Design the mount that joins a white camera case to the top of a tilting arm. Datum: the middle of the arm's top face; x across, y rearward, z up.

- Arm: flat, 24 deep, with an M3 clearance hole at the datum and M2 threads at x ±7. The M3 screw used on this arm has captive washers and stands 3.5 high.
- Case: its side panels' outer faces are at x ±14.7, with M2 clearance holes at y ±7, z 15.5. These panels have play in their slots, so the width over them can follow the mount's by ±0.3. Its front and back panels' inner faces are at y ±10, and parts of them stick out past the sides. Its underside is at z 5.5.
- Load: the camera weighs 36 g. If it is blocked, the tilt servo can press on its lens with 15.6 N, 45 above the datum.

It is in full view, in dry classrooms. 2,000 a year.

The case can only be gripped by its sides, so the bracket is a shallow U with a cheek on each. It is laser-cut from 5052-H32, bent twice, tumbled and painted white to match the case.

Height decides the sheet. Under the case there is 5.5 mm for the base and a 3.5 mm screw head. Sheet of 1.52 leaves 0.5 mm; at 1.9 only 0.1 would remain.

The blocked camera puts 15.6 x 45 = 700 N mm into the base. Counting only its flat part, less the three holes, that is about 100 MPa against a yield near 160.

The cheeks' inner faces are 29.4 apart, the width over the case's sides. Bent and painted, they may be up to 0.3 nearer or farther apart, since the sides shift to meet them. The bracket is 19 deep, so it drops between the front and back panels with 0.5 mm at each. One M3 hole in the middle holds it to the arm, and two 2.3 holes at ±7 stop it from turning. Each cheek is 19 high with three 2.3 holes in a row; the case uses the outer two.

CAD program (CadQuery, mm):

```python
"""Camera bracket."""

from math import cos, radians, sin
import cadquery as cq

THIN_SHEET = 1.52
M2_HOLE = 2.3
M3_HOLE = 3.4
HORN_PCD = 14
U_TOP = 49.5
CASE_D = 24
PANEL = 2
CASE_Z = 81.5
CASE_IN = CASE_D - 2 * PANEL
SIDE_X = 14.7
SIDE_HOLE_Y = 7
SIDE_HOLE_Z = 16.5
CLIP_H = 19


def polar(radius, angle):
    return radius * cos(radians(angle)), radius * sin(radians(angle))


HORN_HOLES = [polar(HORN_PCD / 2, 90 * k) for k in range(4)]

half = SIDE_X + THIN_SHEET

# the inside of the U, with the inside bend radius equal to the sheet
inside = (
    cq.Workplane("XY", origin=(0, 0, THIN_SHEET))
    .box(2 * SIDE_X, CASE_IN, CLIP_H, centered=(True, True, False))
    .edges("|Y and <Z")
    .fillet(THIN_SHEET)
)

base_holes = (
    cq.Workplane("XY")
    .circle(M3_HOLE / 2)
    .pushPoints(HORN_HOLES[::2])
    .circle(M2_HOLE / 2)
    .extrude(2 * THIN_SHEET)
)

side_holes = (
    cq.Workplane("YZ", origin=(0, 0, CASE_Z - SIDE_HOLE_Z - U_TOP))
    .rarray(SIDE_HOLE_Y, 1, 3, 1)
    .circle(M2_HOLE / 2)
    .extrude(2 * half, both=True)
)

bracket = (
    cq.Workplane("XY")
    .box(2 * half, CASE_IN - 1, CLIP_H, centered=(True, True, False))
    .edges("|Y and <Z")
    .fillet(2 * THIN_SHEET)
    .cut(inside)
    .edges("|X and >Z")
    .fillet(1.5)
    .cut(base_holes)
    .cut(side_holes)
)

result = bracket
```
